A levelling crank swings freely on a robot's elbow, and we need the stub axle that carries it. It bolts to a flat aluminium face, the floor of a recess 98 mm across and 3 mm deep, that has a 30 mm pilot bore and six M6 threads at 41 mm radius, in three evenly spaced pairs with 20 degrees between the two threads of each. That face is the datum.

The crank runs on two 6008 ball bearings side by side (40 x 68 x 15 mm), which start 18 mm in front of the face. Behind them the crank's hub begins at 13 mm. A washer with three M6 screws on a 22 mm circle clamps the inner rings from the front.

The rods pull on the crank in a plane 24 mm behind the face, with up to 3 kN together in a crash. The face also closes a grease room: a 40 x 2 mm O-ring lies round the pilot bore, in a recess 44 mm across and 1.5 mm deep. 300 a year.

The pull acts behind the mounting face while the bearings sit in front of it, so the journal is bent. At the root of the bearing seat the moment is 3 kN x 42 mm = 126 N m. A 40 mm solid section has 6,280 mm³, so the stress is 20 MPa.

One piece is turned from 42CrMo4: a pilot 6 mm long, a 96 mm flange, a 48 mm shoulder and the 40 mm seat. The flange is 11 mm thick, so it stays behind the crank's hub and still sinks the M6 heads 6.5 mm. Its width puts the screws well outside the bearings.

The 48 mm shoulder touches only the inner ring. The seat ends 0.5 mm short of the second bearing's front, so the washer clamps the rings and not the journal. The middle is solid and the flange squeezes the O-ring by 0.5 mm, which together keep the grease room shut. Blackening is enough for the finish.

CAD program (build123d, mm):

```python
"""Crank journal."""

import math
from typing import NamedTuple
from build123d import *

O, X, Y, Z = Vector(), Vector(1, 0, 0), Vector(0, 1, 0), Vector(0, 0, 1)
PITCH = {3: 0.5, 4: 0.7, 5: 0.8, 6: 1, 8: 1.25, 10: 1.5, 12: 1.75, 16: 2}
CLEAR = {3: 3.4, 4: 4.5, 5: 5.5, 6: 6.6, 8: 9, 10: 11, 12: 13.5, 16: 17.5}
POINT = math.tan(math.radians(20))  # height of a 140 degree drill's point over its radius
PLAY = 0.03  # off a pilot that slides into an H7 bore


class Bore(NamedTuple):
    """Round holes with flat floors, from the points `at` of a face that looks along `way`; `lead` chamfers the mouth."""
    at: list
    way: Vector
    d: float
    depth: float
    lead: float = 0


class Tap(NamedTuple):
    """Tapped holes. A blind one is drilled two pitches deeper; `drill` gives another depth, as for a through hole."""
    at: list
    way: Vector
    d: float
    depth: float
    drill: float = 0
    fine: float = 0

    @property
    def pitch(self):
        return self.fine or PITCH[self.d]

    @property
    def core(self):
        return round(self.d - self.pitch + 0.01, 1)

    @property
    def drilled(self):
        return self.drill or self.depth + 2 * self.pitch


class Sink(NamedTuple):
    """Countersinks of 90 degrees, d across."""
    at: list
    way: Vector
    d: float


class Slot(NamedTuple):
    """Straight passes of an end mill, d wide, from the points `at` along `run`."""
    at: list
    way: Vector
    run: Vector
    d: float
    depth: float


def facing(point, way):
    across = Y if abs(way.X) > 0.9 else X
    return Plane(origin=point, x_dir=across - way * across.dot(way), z_dir=way)


def polar(r, angle):
    return Vector(r * math.cos(math.radians(angle)), r * math.sin(math.radians(angle)))


def circle_of(pcd, count, first=None):
    """A bolt circle; it straddles the axes unless the first angle is given."""
    return [polar(pcd / 2, (180 / count if first is None else first) + 360 * k / count) for k in range(count)]


def moved(points, by):
    return [Vector(p) + by for p in points]


def turned(*profile):
    """A solid of revolution about Z from (diameter, z) corners."""
    return Solid.revolve(Face(Wire.make_polygon([(d / 2, 0, z) for d, z in profile])), 360, Axis.Z)


def cutter(f):
    if isinstance(f, Bore):
        mouth = [(f.d + 2 * f.lead, 0), (f.d, -f.lead)] if f.lead else [(f.d, 0)]
        return turned((0, 0), *mouth, (f.d, -f.depth), (0, -f.depth))
    if isinstance(f, Tap):
        floor = [(f.core, -f.depth), (f.core, -f.drilled), (0, -f.drilled - POINT * f.core / 2)] if f.drilled > f.depth else [(0, -f.depth)]
        return turned((0, 0), (f.d, 0), (f.d, -f.depth), *floor)
    if isinstance(f, Sink):
        return turned((0, 0), (f.d, 0), (0, -f.d / 2))
    with BuildSketch() as flat:
        if isinstance(f, Slot):
            end = facing(O, f.way).to_local_coords(f.run)
            SlotCenterPoint(end / 2, end, f.d)
        else:
            RectangleRounded(f.length, f.width, f.r)
    return Solid.extrude(flat.face(), (0, 0, -f.depth))


def machine(*features):
    """Cuts features into the part that is being built."""
    tools = [tool.moved(facing(p, f.way).location) for f in features for tool in [cutter(f)] for p in f.at]
    if tools:
        add(tools, mode=Mode.SUBTRACT)


def groups_of(*rows):
    return [polar(r, third + a) for third in (0, 120, 240) for r, angles in rows for a in angles]


CRANK_BEARING = (40, 68, 15)


def lathe_part(profile, *features):
    """A turned piece from its (diameter, z) corners, with the holes that follow."""
    with BuildPart() as piece:
        with BuildSketch(Plane.XZ):
            Polygon(*[(d / 2, z) for d, z in profile], align=None)
        revolve(axis=Axis.Z)
        machine(*features)
    return piece.part


ARM_FACE = 138
JOURNAL_SEAT, JOURNAL_D, JOURNAL_PILOT = ARM_FACE - 3, 96, 30
JOURNAL_HOLES = groups_of((41, (50, 70)))
CRANK_BACK = 148
CRANK_LIP = 5
CRANK_WASHER_HOLES = circle_of(22, 3, 0)
CRANK_BEARINGS = CRANK_BACK + CRANK_LIP
JOURNAL_T, JOURNAL_SHOULDER = 11, CRANK_BEARINGS - JOURNAL_SEAT
JOURNAL_END = JOURNAL_SHOULDER + 2 * CRANK_BEARING[2] - 0.5
JOURNAL_PROFILE = [(0, -6), (JOURNAL_PILOT - 2, -6), (JOURNAL_PILOT - PLAY, -5), (JOURNAL_PILOT - PLAY, 0), (JOURNAL_D - 1, 0), (JOURNAL_D, 0.5), (JOURNAL_D, JOURNAL_T - 0.5), (JOURNAL_D - 1, JOURNAL_T),
                   (48, JOURNAL_T), (48, JOURNAL_SHOULDER), (40, JOURNAL_SHOULDER), (40, JOURNAL_END - 1), (39, JOURNAL_END), (0, JOURNAL_END)]
JOURNAL_HEADS = Bore(moved(JOURNAL_HOLES, Z * JOURNAL_T), Z, 11, 6.5)
JOURNAL_SCREW_HOLES = Bore(JOURNAL_HEADS.at, Z, CLEAR[6], JOURNAL_T)
JOURNAL_THREADS = Tap(moved(CRANK_WASHER_HOLES, Z * JOURNAL_END), Z, 6, 13)

result = lathe_part(JOURNAL_PROFILE, JOURNAL_HEADS, JOURNAL_SCREW_HOLES, JOURNAL_THREADS)
```
